This part closes the front of an ionizer bar and collects the ion current that doesn't reach the work, so the electronics can measure it. It must conduct, bear ozone and wiping, and touch nothing earthed. Current is 0.2 mA at most.

Datum: x from the bar's middle, y from the part's front face into the bar, z from mid-plane. Five plastic sockets at x -139, -79, -19, 41 and 101 have 14 mm necks that pass through it and 16 mm shoulders at y 0.5 to rest on. A 4.5 mm hole belongs at x 136.5.

Four plastic lugs a side, at x ±31.75 and ±95.25, can hold it. They are 3.5 mm long, run from y 10.2 to 12 and rise to z ±11.5, with the steep face at y 12. Between y 7.8 and 21.1 the plastic body inside the part reaches z ±10.9. The housing continues flush at z ±11.5 from y 21.1. End caps cover everything beyond x ±151 and leave room to ±166.5. A 2.8 x 0.5 push-on receptacle comes from the open end at negative x. 10,000 a year.

It has to be conductor, cover and spring at once, so it is a channel of 0.5 mm stainless 304. The steel resists ozone and needs no paint, which would insulate it. A progressive die pierces and bends it.

The channel is 332 mm long, 0.5 mm short of the room at each end. Its front is flat; the flanks widen to z ±11.5 at y 8 and run straight to y 20.8, 0.3 mm short of the housing. Their inner faces, at z ±11, clear the plastic body by 0.1 mm a side. All bends have a 1 mm inner radius, twice the thickness.

Four windows a side, 4.5 x 2.6 mm, snap over the lugs. Their rear edges lie at y 12.3, just past the lugs' steep faces. The socket holes are 14.8 mm: they clear the necks by 0.4 mm but still rest on the 16 mm shoulders.

The sense tab is cut from the same sheet, 2.8 mm wide and 8 mm long. It rises 15° into the bar toward the open end, so the receptacle can be pushed on after the cover is in place.

The part in CadQuery (millimetres):

```python
"""Counter electrode."""

import math

import cadquery as cq

SNAP_PLAY = 0.2
HALF = 11.5
PITCH = 60
FIRST_NOZZLE = -139
NOZZLES = [FIRST_NOZZLE + PITCH * i for i in range(5)]
COVER_T, COVER_R = 0.5, 1
COVER_END, COVER_FRONT, COVER_CREASE, COVER_EDGE = 166, 10, 8, 21
COVER_LEG = COVER_EDGE - SNAP_PLAY
LUG_PITCH = 63.5
LUG_WINDOW = (4.5, 2.6)
LUG_R = 0.3
LUGS, LUG_TOP = [LUG_PITCH * (i - 1.5) for i in range(4)], 12.3
POST_X, POST_HOLE, COVER_HOLE = 136.5, 4.5, 14.8
TAG_X, TAG_W, TAG_L, TAG_ANGLE = -153, 2.8, 8, 15  # push-on tab 2.8 x 0.5 to DIN 46244


def mirrored(half):
    """A whole outline from its upper half."""
    return half + [(u, -v) for u, v in reversed(half) if v]


def skin(t):
    """The solid inside the cover's outer surface, t below it."""
    outline = (
        cq.Workplane("YZ")
        .workplane(offset=-COVER_END)
        .polyline(mirrored([(0, COVER_FRONT), (COVER_CREASE, HALF), (2 * COVER_EDGE, HALF)]))
        .close()
    )
    if t:
        outline = outline.offset2D(-t, "intersection")
    return (
        outline.extrude(2 * COVER_END)
        .edges("|X")
        .filter(lambda e: e.Center().y < COVER_EDGE)
        .fillet(COVER_R + COVER_T - t)
    )


def on_bend(r, angle):
    """The point at radius r of the tab's bend, angle degrees after its start."""
    a = math.radians(angle)
    return (TAG_X - r * math.sin(a), COVER_R + COVER_T - r * math.cos(a))


cover = (
    skin(0)
    .cut(skin(COVER_T))
    .intersect(cq.Workplane("XY").box(2 * COVER_END, COVER_LEG, 2 * HALF, centered=(True, False, True)))
)

nozzle_holes = (
    cq.Workplane("XZ").pushPoints([(x, 0) for x in NOZZLES]).circle(COVER_HOLE / 2).extrude(-COVER_T)
)
post_hole = cq.Workplane("XZ").center(POST_X, 0).circle(POST_HOLE / 2).extrude(-COVER_T)
tag_slot = (
    cq.Workplane("XZ")
    .polyline(
        mirrored(
            [
                (-COVER_END, TAG_W / 2 + 1),
                (TAG_X + 1, TAG_W / 2 + 1),
                (TAG_X + 1, TAG_W / 2),
                (TAG_X, TAG_W / 2),
            ]
        )
    )
    .close()
    .extrude(-COVER_T)
)
lug_windows = (
    cq.Workplane("XY")
    .workplane(offset=-HALF)
    .pushPoints([(x, LUG_TOP - LUG_WINDOW[1] / 2) for x in LUGS])
    .rect(*LUG_WINDOW)
    .extrude(2 * HALF)
    .edges("|Z")
    .fillet(LUG_R)
)
cover = cover.cut(nozzle_holes).cut(post_hole).cut(tag_slot).cut(lug_windows)

# Tab for the sense lead; it points to the bar's open end, from where the receptacle is pushed on
tag = (
    cq.Workplane("XY")
    .workplane(offset=-TAG_W / 2)
    .moveTo(TAG_X, 0)
    .threePointArc(on_bend(COVER_R + COVER_T, TAG_ANGLE / 2), on_bend(COVER_R + COVER_T, TAG_ANGLE))
    .polarLine(TAG_L, 180 - TAG_ANGLE)
    .polarLine(COVER_T, 90 - TAG_ANGLE)
    .polarLine(TAG_L, -TAG_ANGLE)
    .threePointArc(on_bend(COVER_R, TAG_ANGLE / 2), (TAG_X, COVER_T))
    .close()
    .extrude(TAG_W)
)

result = cover.union(tag)
```
